This is the rim of a crawler's drive wheel, 120 a year, used in water and grit. Weight matters.

Take the hub flange's outer face as zero, outward positive. The flange is 74 mm across. A 46.95 mm pilot stands 3 mm out of it, then a cap, 42 mm wide up to 6 mm and 30 mm wide up to 10.5 mm. On a 58 mm circle the flange has four M6 threads and, midway between them, four 8 mm pins that stand 7 mm proud.

The rubber tyre is vulcanised on. Its bore is 266 mm, its width 55 mm, and its middle lies at 3.5 mm. It brings 6 kN radially and up to 300 N m.

With the wheel fitted, a 3 mm key must reach a screw behind it, 110 mm from the axis.

A 10 mm web runs from the hub's face, so the tyre's middle at 3.5 mm lies over it and the 6 kN hardly bends the rim. The pins carry the torque: 300 N m at 29 mm is 2.6 kN each, and on 8 x 7 mm of aluminium that is 46 MPa. The four screws pass through 6.6 mm holes and only hold the rim on.

Six windows lighten the web. They reach out to 119 mm, which lets the key through at 110, and leave spokes at least 15 mm wide. Three grooves, 5 mm wide and 1.5 deep, key the rubber, besides its bond.

The centre is bored 47 mm for the pilot and the cap's wide part, then 30.6 mm for its nose. 6061-T6 is light and stands water. The rim is turned from a disc on both sides, then bolted down by its own screw holes for the windows and pin holes.

CAD program (CadQuery, mm):

```python
"""Rim. The hub flange's outer face, the brief's zero, lies at z = 140 here; z points outward."""

import math
import cadquery as cq

CLEAR = {3: 3.4, 4: 4.5, 5: 5.5, 6: 6.6, 8: 9, 10: 11}
TYRE_W = 55
TYRE_OUT = 171
RIM_D, RIM_LIP_D, RIM_BORE_D, WEB_IN, WEB_OUT = 266, 252, 246, 140, 150
TYRE_KEYS, TYRE_KEY_W, TYRE_KEY_ROOT = (-16, 0, 16), 5, 263  # grooves in the rim, which the vulcanised rubber fills
SPOKES, SPOKE_ANGLE, WINDOW_IN, WINDOW_OUT, WINDOW_CORNER = 6, 20, 42, 119, 18
WHEEL_BOLT_R = 29
CAP_D = 30
HUB_D = 47
HUB_OUT = 143
CAP_FLANGE = 3
DRIVE_PIN_D = 8
DRIVE_PIN_OUT = 7


def around(r, count, first=0):
    return [(r * math.cos(a), r * math.sin(a)) for a in (math.radians(first + 360 * k / count) for k in range(count))]


WHEEL_BOLTS = around(WHEEL_BOLT_R, 4)
DRIVE_PINS = around(WHEEL_BOLT_R, 4, 45)


def ring_groove(z, d, root, width):
    return [(d, z - width / 2), (root, z - width / 2), (root, z + width / 2), (d, z + width / 2)]


TYRE_IN, TYRE_MIDDLE = TYRE_OUT - TYRE_W, TYRE_OUT - TYRE_W / 2
TYRE_SEAT = [corner for z in TYRE_KEYS for corner in ring_groove(z, RIM_D, TYRE_KEY_ROOT, TYRE_KEY_W)]
CAP_SHOULDER = HUB_OUT + CAP_FLANGE
RIM = [(RIM_BORE_D, TYRE_IN, 1), (RIM_D, TYRE_IN, 1), *[(d, TYRE_MIDDLE + z) for d, z in TYRE_SEAT], (RIM_D, TYRE_OUT, 1), (RIM_LIP_D, TYRE_OUT, 1), (RIM_LIP_D, WEB_OUT + 4), (RIM_BORE_D, WEB_OUT + 2), (RIM_BORE_D, WEB_OUT), (CAP_D + 0.6, WEB_OUT, 0.5), (CAP_D + 0.6, CAP_SHOULDER + 0.5), (HUB_D, CAP_SHOULDER + 0.5), (HUB_D, WEB_IN, 0.5), (RIM_BORE_D, WEB_IN)]


def corners(outline):
    """The (radius, z) corners of a turned outline, with its chamfers."""
    points, out = [cq.Vector(p[0] / 2, p[1]) for p in outline], []
    for k, (p, row) in enumerate(zip(points, outline)):
        out += [p + (q - p).normalized() * row[2] for q in (points[k - 1], points[(k + 1) % len(points)])] if len(row) > 2 else [p]
    return [(round(p.x, 4), round(p.y, 4)) for p in out]


def turned(outline):
    return cq.Workplane("XZ").polyline(corners(outline)).close().revolve(360, (0, 0, 0), (0, 1, 0))


half = math.radians(180 / SPOKES - SPOKE_ANGLE / 2)
window_x, window_y = WINDOW_OUT * math.cos(half), WINDOW_OUT * math.sin(half)
window = (
    cq.Workplane("XY", origin=(0, 0, WEB_IN))
    .moveTo(WINDOW_IN, -WINDOW_IN * math.tan(half))
    .lineTo(window_x, -window_y)
    .threePointArc((WINDOW_OUT, 0), (window_x, window_y))
    .lineTo(WINDOW_IN, WINDOW_IN * math.tan(half))
    .close()
    .extrude(WEB_OUT - WEB_IN)
)
window = window.edges("|Z").edges(">X").fillet(WINDOW_CORNER)
window = window.edges("|Z").edges("<X").fillet(6)

rim = turned(RIM)
for k in range(SPOKES):
    rim = rim.cut(window.rotate((0, 0, 0), (0, 0, 1), (180 + 360 * k) / SPOKES))

wheel_bolts = cq.Workplane("XY", origin=(0, 0, WEB_IN)).pushPoints(WHEEL_BOLTS).circle(CLEAR[6] / 2).extrude(WEB_OUT - WEB_IN)
drive_pins = cq.Workplane("XY", origin=(0, 0, WEB_IN)).pushPoints(DRIVE_PINS).circle((DRIVE_PIN_D + 0.05) / 2).extrude(DRIVE_PIN_OUT + 0.5)
rim = rim.cut(wheel_bolts).cut(drive_pins)

result = rim
```
